A slip ring sits in the fixed, hollow spindle of a turning camera head, and this part makes its rotor turn with the head, so that the leads carry no torque. Heights are from the floor of four pockets in the head's pulley: 4.3 mm wide, 1.4 deep, out to 22.4 mm radius, at 45° and every 90° on. An arm's foot covers them, with notches 4.7 wide out to 19.8 mm radius. A steel sleeve, 35 mm across, rises to 4.4 mm inside.

The spindle ends at 5.5 mm and has a 13 mm bore. The rotor, 7.8 mm across with flats 6.4 apart from −17.1 to −9.1 mm, gives only friction. Twelve 0.7 mm leads come up and leave sideways beneath a motor at 10.1 mm. Their plugs, up to 8 x 2.8 mm, must pass through from below. Yearly need: 4,000.

The part has to reach over the end of a standing spindle and down inside it, touching neither. It is a 1 mm roof on four legs with a long sleeve in the middle, moulded in plain nylon because the load is only the rotor's friction.

The roof clears the spindle by 0.5 mm. The sleeve is 12 mm across at the top and tapers, so it has at least 0.5 mm all round in the bore. Its inside is a 9.8 mm circle cut to a 6.9 mm slot: the slot turns the rotor by its flats, and the long way across lets the plugs through. A funnel at the lower end finds the rotor.

The legs go down through the foot's notches and end in toes 1.2 mm thick, which lie loose in the pockets, so the driver can settle on the rotor. On the roof, a flared mouth eases the leads' bend. Two ribs, 2 mm high and 5.6 apart, keep the motor off two flat rows of six leads.

The model, in OpenSCAD:

```openscad
// Slip ring driver. Turns the slip ring's rotor by its two flats, so that the leads carry no torque, and keeps them off the standing spindle.

$fn = 192;
eps = 0.01;

DRAFT = 0.6;  // on all mouldings
SLOPE = tan(DRAFT);
PLATE_T = 3;
PAN_BEARING_WIDTH = 7;  // 6804
PAN_WAVE_HIGH = 1.4;  // 3.18 high when free
SPACER_L = 1.5;
CIRCLIP_T = 1.2;
CIRCLIP_EDGE = 1.5;
SPINDLE_BORE = 13;
SPINDLE_FLANGE_T = 3;
STACK_H = 2 * PAN_BEARING_WIDTH + SPACER_L;
SPINDLE_GROOVE_TOP = SPINDLE_FLANGE_T + PAN_WAVE_HIGH + STACK_H + CIRCLIP_T;
SPINDLE_H = SPINDLE_GROOVE_TOP + CIRCLIP_EDGE;
PULLEY_Z = 7;
PULLEY_H = 14.5;
DISC_SCREW_ANGLES = [45, 135, 225, 315];
RING_FLAT = 3.2;

// the driver's roof, and its room over and in the spindle
DRIVER_D = 31.6;
DRIVER_T = 1;
DRIVER_GAP = 0.5;

// the leads' two plugs, 8 x 2.8 at most, pass this bore
DRIVER_BORE = 9.8;
DRIVER_SLOT = 6.9;
DRIVER_DROP = 15.6;
DRIVER_FUNNEL = 2.2;

// four legs, whose toes lie in pockets of the pulley
LEG_R = 17.9;
LEG_W = 4;
LEG_LEAN = 0.35;
TOE_R = 22;
TOE_T = 1.2;
TOE_PLAY = 0.2;

// two ribs keep the tilt motor off the leads
GUARD_X = 2.8;
GUARD_YS = [-5.5, -11];
GUARD_H = 2;

DRIVER_Z = PULLEY_Z + PULLEY_H - TOE_T - TOE_PLAY;
DRIVER_ROOF = PLATE_T + SPINDLE_H + DRIVER_GAP - DRIVER_Z;

top = DRIVER_ROOF + DRIVER_T;
leg = LEG_R + DRIVER_T;
mouth = DRIVER_BORE / 2 - 0.1;

// A solid of revolution about z from [radius, z] corners.
module turned(outline) {
    rotate_extrude() polygon(outline);
}

// A drafted block that measures size at z = 0, narrows up to h and reaches down by below.
module drafted(size, h, below = 0) {
    base = size + 2 * below * SLOPE * [1, 1];
    tip = size - 2 * h * SLOPE * [1, 1];
    translate([0, 0, -below])
        linear_extrude(height = h + below, scale = [tip[0] / base[0], tip[1] / base[1]])
            square(base, center = true);
}

// The room between the legs of the slip ring driver, up to its roof.
module driver_underside() {
    turned([
        [0, -eps], [LEG_R + LEG_LEAN, -eps], [LEG_R + LEG_LEAN, 0],
        [LEG_R, DRIVER_ROOF], [0, DRIVER_ROOF]
    ]);
}

module legs() {
    difference() {
        intersection() {
            turned([
                [0, 0], [TOE_R, 0], [TOE_R, TOE_T],
                [leg + LEG_LEAN, TOE_T], [leg, top], [0, top]
            ]);
            for (i = [0, 1])
                rotate(DISC_SCREW_ANGLES[i])
                    drafted([3 * TOE_R, LEG_W], top + eps, eps);
        }
        driver_underside();
    }
}

// The roof, and the drafted post that hangs from it into the spindle.
module roof_and_post() {
    root = SPINDLE_BORE / 2 - DRIVER_GAP;
    tip = root - (DRIVER_ROOF + DRIVER_DROP) * SLOPE;
    turned([
        [0, -DRIVER_DROP], [tip, -DRIVER_DROP], [root, DRIVER_ROOF],
        [DRIVER_D / 2, DRIVER_ROOF], [DRIVER_D / 2, top], [0, top]
    ]);
}

module guards() {
    for (way = [-1, 1])
        translate([way * (GUARD_X + DRIVER_T / 2), (GUARD_YS[0] + GUARD_YS[1]) / 2, top])
            drafted([DRIVER_T, GUARD_YS[0] - GUARD_YS[1]], GUARD_H, eps);
}

// The bore with two flats, narrowing upwards.
module bore() {
    h = DRIVER_DROP + DRIVER_ROOF;
    translate([0, 0, -DRIVER_DROP])
        intersection() {
            translate([0, 0, -eps])
                cylinder(
                    h = h + 2 * eps,
                    r1 = DRIVER_BORE / 2 + eps * SLOPE,
                    r2 = DRIVER_BORE / 2 - (h + eps) * SLOPE
                );
            drafted([DRIVER_SLOT, 2 * DRIVER_BORE], h + 2 * eps, 2 * eps);
        }
}

difference() {
    union() {
        legs();
        roof_and_post();
        guards();
    }
    bore();
    // lead-in for the rotor
    turned([
        [0, -DRIVER_DROP - eps], [mouth, -DRIVER_DROP - eps], [mouth, -DRIVER_DROP],
        [RING_FLAT, DRIVER_FUNNEL - DRIVER_DROP], [0, DRIVER_FUNNEL - DRIVER_DROP]
    ]);
    // the leads bend over this flare
    turned([
        [0, DRIVER_ROOF], [mouth, DRIVER_ROOF], [mouth + DRIVER_T, top],
        [mouth + DRIVER_T, top + eps], [0, top + eps]
    ]);
}
```
